Joint pin in the contact drive of a 3200 A circuit breaker. Cranks on the pole shaft shut the outer poles' contacts through it.
- Outer poles: an insulating link, 8 mm thick with an 8.1 mm hole, turns between two cranks. Each crank is 4 mm thick with an 8 mm hole; their inner faces are 8.4 mm apart.
- The same pin serves the toggle joint, where a 5 mm steel link and two 1.6 mm washers stand between equal cranks.
- Load: 17 kN from the insulating link in a short circuit; 4.3 kN at the toggle.
- The cranks turn 55° in 30 ms at each operation.
- It is pushed in sideways once cranks and link are in line, and must then stay in.
- Room at the outer poles: 20 mm to each side of the link's middle, and 7 mm round the pin's axis. While the contacts are open, as they are when the pin goes in, there are 48 mm to each side, but less on the right pole's inner side: a gear plate stands 14 mm from the link's middle, its edge 1.9 mm from the pin's axis, and a screw head 10.3 mm from the middle, 5.2 mm from the axis.
- Indoor switchboard; 6,000 a year.

The short circuit decides this pin. Its 17 kN cross two shear planes: 17,000 / (2 x 49.6 mm²) = 171 MPa. Bending is worse. Taken between the middle of a crank and the middle of half the link, it is 8.5 kN x 4.2 mm / 49.3 mm³ = 724 MPa, more than soft bar bears. So the pin is turned from 42CrMo4, hardened, and ground to 7.95 mm, which leaves 0.05 mm in the cranks' holes.

It has no head, so it can be pushed in from either side; at the right pole only from the outer one, since the gear plate blocks the inner. Before it enters the crank, whose outer face is 8.2 mm from the link's middle, its 21.6 mm reach out to 29.8 mm, and there are 48 mm. Near each end a groove, 0.9 mm wide and 6 mm in diameter, takes an E-clip. The grooves are 16.8 mm apart: 16.4 mm over the cranks and 0.2 mm of play at each side. They lie outside the cranks, so the thin 6 mm section carries none of the link's load. With 1.5 mm of full diameter behind each groove, the pin is 21.6 mm long and reaches 10.8 mm from the link's middle. That is well inside its room, except at the right pole's inner side: there it ends 3.2 mm short of the gear plate and passes the screw head with 1.2 mm to spare, and with the pin in the middle its clip ends 1 mm short of that head.

The model, in OpenSCAD:

```openscad
// Crank pin.

$fn = 96;

RUN = 0.05;  // off a shaft that runs in a reamed hole
FLOAT = 0.2;  // between neighbours on a shaft
CLIP_GROOVE = [6, 0.9];  // for a DIN 6799 clip 0.7 thick: groove diameter, groove width (wider than the standard's 0.74)
PIN_END = 1.5;  // beyond a clip's groove
LINK_T = 4;
POLE_LINK_T = 8;  // it props 17 kN in a short circuit
CRANK_X = POLE_LINK_T / 2 + FLOAT;
CRANK_OUT = CRANK_X + LINK_T + FLOAT;

eps = 0.01;

// A pin of 8 with a clip at half from its middle on each side, and both ends chamfered by lead.
module link_pin(half, lead = 0.4) {
    r = (8 - RUN) / 2;
    end = half + CLIP_GROOVE[1] + PIN_END;

    rotate_extrude()
        difference() {
            polygon([
                [0, -end], [r - lead, -end], [r, -end + lead],
                [r, end - lead], [r - lead, end], [0, end]
            ]);
            for (side = [0, 1])
                mirror([0, side])
                    translate([CLIP_GROOVE[0] / 2, half])
                        square([r - CLIP_GROOVE[0] / 2 + eps, CLIP_GROOVE[1]]);
        }
}

link_pin(CRANK_OUT);
```
